Fitters reach a robot's battery and electrics through a 732 x 444 mm opening with 10 mm corners in its 6 mm steel deck, and this part closes it. It must lie flush, since a rubber mat covers it, and carry its share of a 1,200 kg crate with an 800 x 600 mm base. Below it, flush with the deck plate's underside, are two lengthwise tubes with their inner edges 183.5 mm either side of the middle, and three cross ribs 12 mm thick: one centred under each end of the opening, one across the middle with M6 threads 171 mm either side. We need 200 a year.

The supports are level with the deck plate's underside, so a flush hatch has to be 6 mm thick. The question is whether that's enough. The crate presses with 0.0245 N/mm², and the ribs and tubes split the hatch into two fields of about 366 mm square. For a plate resting on four edges that gives some 26 MPa, so plain S235 needs no stiffeners.

I leave 1 mm of gap all round, which makes it 730 x 442 mm with 9 mm corners. It reaches 37.5 mm over the tubes and 5 mm over the end ribs.

It weighs about 15 kg. Two slots of 110 x 35 mm, near the ends, take a gloved hand each. Only two M6 screws hold it, in the middle rib, because the load presses it down anyway. They are countersunk, so that nothing stands up under the mat.

The model, in build123d:

```python
"""Deck hatch."""

from build123d import *

SIDES = (-1, 1)  # either way from the hatch's middle
CLEAR = {3: 3.4, 4: 4.5, 5: 5.5, 6: 6.6, 8: 9, 10: 11, 12: 13.5}
SINK = 2.24  # ISO 10642 head, in diameters
DECK_T = 6
RIBS = (-400, 332, 444)
HATCH_Y = 222
HATCH_GAP = 1
HATCH_SCREW_Y = 171
HAND_SLOT = (110, 35)
HAND_X = 300


def countersinks(points, size, z):
    """Holes for ISO 10642 screws in the face at z."""
    with Locations(*[(x, y, z) for x, y in points]):
        CounterSinkHole(CLEAR[size] / 2, SINK * size / 2, counter_sink_angle=90)


HATCH_SCREWS = [(0, s * HATCH_SCREW_Y) for s in SIDES]

with BuildPart() as hatch:
    with BuildSketch():
        RectangleRounded(RIBS[1] - RIBS[0] - 2 * HATCH_GAP, 2 * (HATCH_Y - HATCH_GAP), 10 - HATCH_GAP)
        with Locations(*[(s * HAND_X, 0) for s in SIDES]):
            SlotOverall(*HAND_SLOT, rotation=90, mode=Mode.SUBTRACT)
    extrude(amount=DECK_T)
    countersinks(HATCH_SCREWS, 6, DECK_T)

result = hatch.part
```
